At each front corner of a drone's body two plates, 60 mm apart, meet a front wall and a side wall, and one piece has to join all four; the left and right corners together take 80 a year. The plates' M4 screws come from above and below on one vertical axis, 6 mm behind the inner face of either wall. From mid-height, the front wall's M4 screws lie 14.5 mm up and down on that axis, and the side wall's lie 6.5 mm up and down. The top screw also clamps a hatch, the bottom one a rubber bumper, and it all lives outdoors.

The screw axis is 6 mm from both walls, so a 12 mm square bar touches both and centres the screws in itself. It is 6061-T6, sawn to 60 mm, and the ends set the distance between the plates.

Each end has an M4 thread 9 mm deep, with its drill running to 10.4 mm, or 19.6 mm from mid-height. The front holes reach up to 16.5 mm, which leaves 3 mm of metal between them. Front and side holes are 8 mm apart in height, so they cross without meeting.

All four cross holes are tapped right through. A post can then take its side wall on either face, and the same piece serves left and right. Stock bar needs only a saw, a drilling jig and a tap, which suits 80 a year. Tumbling takes off the burrs and anodising protects it.

CAD program (FreeCAD, mm):

```python
"""Corner post."""

import FreeCAD as App
import Part
from FreeCAD import Vector

PITCH = {2.5: 0.45, 3: 0.5, 4: 0.7, 5: 0.8, 6: 1.0, 8: 1.25, 12: 1.75}
CORE = {2.5: 2.05, 3: 2.5, 4: 3.3, 5: 4.2, 6: 5.0, 8: 6.8, 12: 10.2}
GAP = 60
CORNER = 12
CORNER_FRONT_Z, CORNER_SIDE_Z = 14.5, 6.5
POST_THREAD = 9
SIDES = (1, -1)


def bore(d, depth, point, direction):
    """A plain hole from point, in a face that looks along direction."""
    return Part.makeCylinder(d / 2, depth, point, -direction)


def tapped(size, depth, point, direction):
    """A blind thread from point, with the tap drill's run-out under it."""
    return [bore(size, depth, point, direction),
            bore(CORE[size], depth + 2 * PITCH[size], point, direction)]


post = Part.makeBox(CORNER, CORNER, GAP, Vector(-CORNER / 2, -CORNER / 2, -GAP / 2))
holes = []
for s in SIDES:
    holes += tapped(4, POST_THREAD, Vector(0, 0, s * GAP / 2), Vector(0, 0, s))
for s in SIDES:
    holes.append(bore(4, CORNER, Vector(0, -CORNER / 2, s * CORNER_FRONT_Z), Vector(0, -1, 0)))
    holes.append(bore(4, CORNER, Vector(CORNER / 2, 0, s * CORNER_SIDE_Z), Vector(1, 0, 0)))
for hole in holes:
    post = post.cut(hole)

result = post
Part.show(result)
```
